A crawler's track is tightened by an M16 screw with 2 mm pitch, which pushes the front idler forward when it is turned. Something has to stand on the track frame and take the screw's thrust.

Datum is the top of the frame's lower beam, a 50 mm wide steel tube. The screw runs lengthwise over the beam's centreline, 100 mm above its top. A second 50 mm square beam lies on the first and ends against your part's rear face. An M16 lock nut, 24 mm across flats, tightens on that face too, higher up.

Thrust is 3.6 kN at rest and 6.6 kN when the idler's spring reaches its stop. The track's guide horns pass 155 mm above the beam, and the idler's slide comes back to 42 mm ahead of your rear face. Mud everywhere. We need 60 a year.

The part is a short post bent backward by the screw, with a thread near its top. A welded bracket would need a nut and several pieces. A length of flat bar does both jobs, so I saw S355 bar of 50 × 30 mm to 125 mm and weld it on. It is as wide as the beam.

The upper beam props the lowest 50 mm, so the lever is 100 − 50 = 50 mm. Bending is 6.6 kN × 50 mm = 330 N·m, which gives 44 MPa on 7,500 mm³. Without that prop it would still be only 88 MPa at the foot.

The 30 mm depth leaves 12 mm to the idler's slide. It also gives the M16 thread almost two diameters of engagement, useful for a screw that is turned in mud. Above the screw's axis 25 mm remains, so the lock nut seats fully, and the top stays 30 mm under the horns.

CAD program (build123d, mm):

```python
"""Screw block. Flat bar that stands on the lower beam and takes the tension screw."""

from build123d import *

CARCASS_T = 20
LUG_H = 22.5
WHEEL_D = 125
WHEEL_Z = LUG_H + CARCASS_T + WHEEL_D / 2
HANGER_H = 65
BEAM = 50
LOWER_Z = WHEEL_Z + HANGER_H + BEAM / 2
BLOCK_T = 30
GUIDE_Z = 320
BLOCK_H = GUIDE_Z + BEAM / 2 - (LOWER_Z + BEAM / 2)
ON_FLOOR = (Align.CENTER, Align.CENTER, Align.MIN)


def circles(plane, d, places):
    with BuildSketch(plane) as holes:
        with Locations(*places):
            Circle(d / 2)
    return holes.sketch


def cut_through(sketch, reach):
    extrude(sketch, amount=reach, both=True, mode=Mode.SUBTRACT)


with BuildPart() as block:
    Box(BLOCK_T, BEAM, BLOCK_H, align=ON_FLOOR)
    cut_through(circles(Plane.YZ, 16, [(0, BLOCK_H - BEAM / 2)]), BLOCK_T)  # M16

result = block.part
```
